- Sits between two contactors and carries the pawl that stops both from closing together.
- Datum: midway between them, at the joint of their lower and upper bodies; x toward the contactors, z off the mounting plate, in mm.
- Lower bodies: facing walls at x = ±12.5, about 2 thick. Each has a window 14.4 wide in y, from z = -7 up to the joint, where the upper body closes it. The frame is held here, and should set the contactors' distance.
- Upper bodies: facing walls at x = ±12.5.
- Each contactor has a finger, 4 wide in y, that ends at x = ±5. Its underside moves from z = 0 to -6.
- Pawl: swings on a 3 mm pin along y, at x = 0, z = 8.5. Its hub is 8 wide. The pin must stay put.
- Load: if both coils pull at once, about 2 x 15 N on the pin, toward the plate (estimate, to be tested).
- Between 400 V devices, 40 °C. 3,000 a year.

The frame must hold a pivot in the right place relative to two contactors, so it locates on both of them directly. Lugs at each end reach 2.5 mm past the walls' faces into the windows, with 0.2 mm free at each side and 0.25 above. The upper bodies close the windows, so no screws are needed.

Below the windows a floor 24.9 mm long fits between the facing walls and sets their distance.

Two cheeks rise to z = 13.5 and carry the pin at z = 8.5. The slot between them is 8.5 wide at the top, which gives the hub 0.2 mm each side. It runs the frame's whole length and down to z = -7.5, so a finger at full stroke still clears the bottom by 1.5 mm.

I mould it in PA6-GF30 V0: it insulates, and the pin can be pressed into its 3 mm holes. At the pin each cheek is about 2.7 thick, so 30 N gives 30 / (2 x 2.7 x 3) = 1.9 MPa.

The part in OpenSCAD (millimetres):

```openscad
// Interlock frame.

$fn = 96;

DRAFT = 0.5;
WALL = 2.5;
SPACING = 110;
HOUSING = [85, 61];
NOTCH = [14.4, 7];
BAR = 7;
PIVOT_Z = 8.5;
PIVOT_PIN = 3;
FRAME_W = NOTCH[0] - 0.4;
eps = 0.01;

// Section of a drafted block: width w at height z, narrowing over the signed amount.
module drafted(w, z, amount) {
    inset = abs(amount) * tan(DRAFT);
    polygon([
        [-w / 2, z],
        [w / 2, z],
        [w / 2 - inset, z + amount],
        [-w / 2 + inset, z + amount]
    ]);
}

// Outline along the spacing, in x and z
module front() {
    difference() {
        union() {
            // its lugs reach into both contactors' windows
            drafted(SPACING - HOUSING[0] + 5, -NOTCH[1], NOTCH[1] - 0.25);
            // cheeks
            drafted(FRAME_W, -NOTCH[1], NOTCH[1] + PIVOT_Z + 5);
            // the floor spaces the contactors
            drafted(SPACING - HOUSING[0] - 0.1, -NOTCH[1], -WALL - 0.5);
        }
        translate([0, PIVOT_Z])
            circle(d = PIVOT_PIN);
    }
}

// Outline across the spacing, in y and z, with the slot for the pawl and the fingers
module side() {
    difference() {
        union() {
            drafted(FRAME_W, -NOTCH[1], NOTCH[1] + PIVOT_Z + 5);
            drafted(FRAME_W, -NOTCH[1], -WALL - 0.5);
        }
        drafted(BAR + 1.5 + 2 * eps * tan(DRAFT), PIVOT_Z + 5 + eps,
                -PIVOT_Z - NOTCH[1] - 5.5 - eps);
    }
}

module frame() {
    intersection() {
        rotate([90, 0, 0])
            linear_extrude(FRAME_W + 2, center = true)
                front();
        rotate([90, 0, 90])
            linear_extrude(SPACING, center = true)
                side();
    }
}

frame();
```
